- Left upright of the frame round an advertising poster on a delivery robot's side. 40 a year, two per robot.
- Datum: the frame's upper left corner, seen from outside.
- It lies on a flat, painted side wall and runs down 343.2 mm to the upper edge of a lower cover.
- A horizontal member, 20 mm wide and 7 mm high, meets it at the datum. The corner should look closed.
- Domed rivet heads, 8.4 mm wide and 1.7 mm high, stand on the wall 11.2 mm in from the left edge, 111 and 251 mm down. They must be hidden.
- The poster is 0.2 mm film that begins 20.5 mm in from the left edge. It is peeled off and replaced often.
- A tyre turns 21 mm off the wall, so stay within 12 mm.
- Rain, sun and passing sleeves.

The strip must look like a solid frame yet bridge two rivet heads, so it is a hollow section, open toward the wall. I use an extruded 6063-T6 profile, sawn to length and anodised.

It is 20 mm wide, which leaves the film 0.5 mm of play, and 7 mm high at the outer edge, sloping to 6 mm beside the poster. The walls are 1.2 mm. Under the roof there is about 5 mm of height, so the 1.7 mm heads disappear. A 4 mm foot along the outer edge gives the adhesive its area. The inner edge comes down to the wall as a thin lip and guards the film's edge.

The top end is cut at 45° to close the corner with the horizontal member. The lower end is square and stands on the cover's edge. Bonding needs no holes, so no screws show.

The part in CadQuery (millimetres):

```python
"""Left hand trim."""

import cadquery as cq

FRAME_REAR = -266
FRAME_FRONT = 230
FRAME_TOP = 550
SHEET = 1.2
BODY_REAR, BODY_FRONT, BODY_TOP = FRAME_REAR - SHEET, FRAME_FRONT + SHEET, FRAME_TOP + SHEET
BODY_L = BODY_FRONT - BODY_REAR
SKIRT_Z1 = 208
TRIM_W, TRIM_H, SILL_W, TRIM_WALL, TRIM_FOOT = 20, 7, 10, 1.2, 4
POSTER_H = BODY_TOP - SKIRT_Z1
TRIMS = {  # length, width, mitre at the start, mitre at the end
    "top_trim": (BODY_L, TRIM_W, 45, 45),
    "right_hand_trim": (POSTER_H, TRIM_W, 0, 45),
    "left_hand_trim": (POSTER_H, TRIM_W, 45, 0),
    "sill_trim": (BODY_L - 2 * TRIM_W, SILL_W, 0, 0),
}


def trim_section(width):
    """Across from the outer edge, and up from the wall: a foot, a roof over the rivets, a lip on the wall."""
    roof, lip = TRIM_H - TRIM_WALL, width - TRIM_WALL
    return [(0, 0), (TRIM_FOOT, 0), (TRIM_FOOT, TRIM_WALL), (TRIM_WALL, TRIM_WALL), (TRIM_WALL, roof), (lip, roof - 1), (lip, 0), (width, 0), (width, TRIM_H - 1.6), (width - 0.6, TRIM_H - 1), (0.6, TRIM_H), (0, TRIM_H - 0.6)]


name = "left_hand_trim"

length, width, start, end = TRIMS[name]
piece = cq.Workplane("YZ").polyline(trim_section(width)).close().extrude(length)
if start:
    piece = piece.cut(
        cq.Workplane("XY").polyline([(0, 0), (width, width), (0, width)]).close().extrude(TRIM_H)
    )
if end:
    piece = piece.cut(
        cq.Workplane("XY").polyline([(length, 0), (length, width), (length - width, width)]).close().extrude(TRIM_H)
    )

result = piece
```
